Two upright posts guide the lift of a tilting X-ray table. Design the post, so that one piece serves left and right.

Heights are from its foot, which stands on a steel base plate.
- Top at 1,060 mm, closed by a welded plate.
- Front face: carries a 50 mm wide steel bar, welded on and later tapped M8 right through. Threads lie on the centre line every 80 mm from 55 to 1,015 mm, and in pairs 28 mm apart at 22 and 1,048 mm.
- One side face, 60 mm from the centre line: M6 at 85, 455 and 825 mm for an electrics plate, 53 mm behind the front face; M18 × 1 threads for two switches at 242 and 938 mm, 30 mm behind it.
- Switch leads leave at the back, and two cables are clamped there.
- Load: 4 kNm, bending it forward.
- Depth at most 102 mm; a motor passes behind.
- Indoors; 300 a year.

A post with 4 kNm of bending and fittings on three faces suits a box tube: stiff, flat-sided and hollow for the leads. I take S235 tube of 120 × 100 × 8 mm, sawn to 1,060 mm and drilled in a jig. It is welded to the base and powder coated with it.

The weakest section is at the 24 mm cable hole in the back wall, 175 mm up. There the section modulus is about 79 cm³, so 4 kNm gives 51 MPa, about a seventh of the steel's 360 MPa tensile strength.

The front wall has 9 mm holes behind every M8 thread of the bar. Without them the tap would run into the wall.

The side face has both the M6 threads and the two switch holes. On one post this face looks outward and carries the electrics plate. On the other it looks inward and carries the switches. Each post has a few unused holes, but there is only one piece to make and stock. Two M4 threads at the back hold the cable clamp.

The model, in build123d:

```python
"""Mast. It stands on z = 0 and faces -Y. The constants place it in the table, whose floor lies BASE_T lower."""

from collections import namedtuple
from build123d import *

PIVOT_Z = 800  # tilt axis
LIFT_RANGE = (-135, 525)  # at the top, the tilting table passes 55 above the floor
CLEAR = {3: 3.4, 4: 4.5, 5: 5.5, 6: 6.6, 8: 9, 10: 11, 12: 13.5}  # ISO 273, medium
Rail = namedtuple("Rail", "wide high waist screw hole head sink top gap block_wide block_long steel_long along across deep")
RAIL_35 = Rail(34, 29, 25, 8, 9, 14, 12, 55, 7.5, 70, 138, 106, 72, 50, 12)
RAIL_25 = Rail(23, 22, 16.6, 6, 7, 11, 9, 40, 5.5, 48, 84, 58, 35, 35, 8)
Stopper = namedtuple("Stopper", "size wide high pad long pitch")  # a steel block with a urethane pad, at the end of a rail
STOPPERS = {RAIL_35: Stopper(35, 64, 22, 4, 24, 28), RAIL_25: Stopper(25, 44, 19, 4, 20, 18)}
SENSOR_D = 18
LIFT_OVERRUN, LIFT_TRIP = 15, 7  # mm past the range to the stoppers, and to where the end switch opens
SENSOR_SEES = 11  # a switch opens when the middle of its flag is this far off
Clamp = namedtuple("Clamp", "long high pitch cables")  # cables: the place and diameter of each


def grid(us, vs):
    return [(u, v) for u in us for v in vs]


def both(size, centre=0):
    return (centre - size, centre + size)


def row(count, pitch, centre=0):
    return [centre + (k - (count - 1) / 2) * pitch for k in range(count)]


def around(centres, pattern):
    return [(u + du, v + dv) for u, v in centres for du, dv in pattern]


BASE_T = 25
MAST_Y = 1307
MAST_SECTION = (120, 100, 8, 12)
MAST_TOP = 1085
LIFT_BLOCK_Z = (-520, -350)
LIFT_RAIL_ENDS = [PIVOT_Z + z + end + past for z, end, past in zip(LIFT_BLOCK_Z, LIFT_RANGE, both(RAIL_35.block_long // 2 + LIFT_OVERRUN))]
LIFT_RAIL_Z, LIFT_RAIL_LONG = sum(LIFT_RAIL_ENDS) / 2, LIFT_RAIL_ENDS[1] - LIFT_RAIL_ENDS[0]
LIFT_RAIL_HOLES = row(13, 80)
LIFT_FLAG, MAST_WAY, MAST_WAY_Z = (MAST_Y + 30, 420), 24, 200
LIFT_SENSOR_Z = [LIFT_FLAG[1] + end + past for end, past in zip(LIFT_RANGE, both(LIFT_TRIP + SENSOR_SEES))]
MAST_CLAMP, MAST_CLAMP_AT = Clamp(16, 26, 40, {-6: 10, 7: 4}), (-20, 450)  # holds the lift's motor cable and brake lead away from the service door
PANEL_FIXINGS = grid((1360,), (110, 480, 850))


def front(y, x=0, z=0):
    """A plane at y that faces the front: its x is X and its y is Z."""
    return Location(Plane((x, y, z), x_dir=(1, 0, 0), z_dir=(0, -1, 0)))


def right(x, y=0, z=0):
    """A plane at x that faces +X: its x is Y and its y is Z."""
    return Location(Plane((x, y, z), x_dir=(0, 1, 0), z_dir=(1, 0, 0)))


SAME = Location()
ABOUT = Rot(0, 180, 0)
UPRIGHT = Rot(0, 0, 90)


def on(plane, points, turn=SAME):
    return [plane * Pos(*point) * turn for point in points]


def stopper_holes(rail):
    size = STOPPERS[rail]
    return grid(((size.pad + size.long) / 2,), both(size.pitch / 2))


def stopper_threads(rail, rail_long, upright=False):
    """For both stoppers, from the middle of their rail."""
    holes = [(side * (rail_long / 2 + along), across) for side in (-1, 1) for along, across in stopper_holes(rail)]
    return [hole[::-1] for hole in holes] if upright else holes


def clamp_holes(size):
    return grid((0,), both(size.pitch / 2))


def bore(plane, points, d, depth):
    """Flat-bottomed holes that go into a face."""
    with Locations(*on(plane * Pos(0, 0, -depth / 2), points)):
        Cylinder(d / 2, depth, mode=Mode.SUBTRACT)


def box_tube(section, start, end, plane=Plane.XY):
    wide, high, wall, radius = section
    with BuildPart() as tube:
        with BuildSketch(plane.offset(start)):
            RectangleRounded(wide, high, radius)
            RectangleRounded(wide - 2 * wall, high - 2 * wall, radius - wall, mode=Mode.SUBTRACT)
        extrude(amount=end - start)
    return tube.part


wide, deep, wall, _ = MAST_SECTION
face, side = front(-deep / 2, z=-BASE_T), right(-wide / 2, -MAST_Y - deep / 2, -BASE_T) * ABOUT
with BuildPart() as mast:
    add(box_tube(MAST_SECTION, 0, MAST_TOP - BASE_T))
    bore(face, grid((0,), [LIFT_RAIL_Z + z for z in LIFT_RAIL_HOLES]), CLEAR[RAIL_35.screw], wall)
    bore(face, around([(0, LIFT_RAIL_Z)], stopper_threads(RAIL_35, LIFT_RAIL_LONG, True)), CLEAR[RAIL_35.screw], wall)
    bore(side, [(-y, z) for y, z in PANEL_FIXINGS], 6, wall)
    bore(side, grid((-LIFT_FLAG[0],), LIFT_SENSOR_Z), SENSOR_D, wall)
    bore(front(deep / 2, z=-BASE_T) * ABOUT, [(0, MAST_WAY_Z)], MAST_WAY, wall)  # way for the switches' leads
    bore(front(deep / 2 - wall, z=-BASE_T) * Pos(*MAST_CLAMP_AT) * UPRIGHT, clamp_holes(MAST_CLAMP), 4, wall)

result = mast.part
```
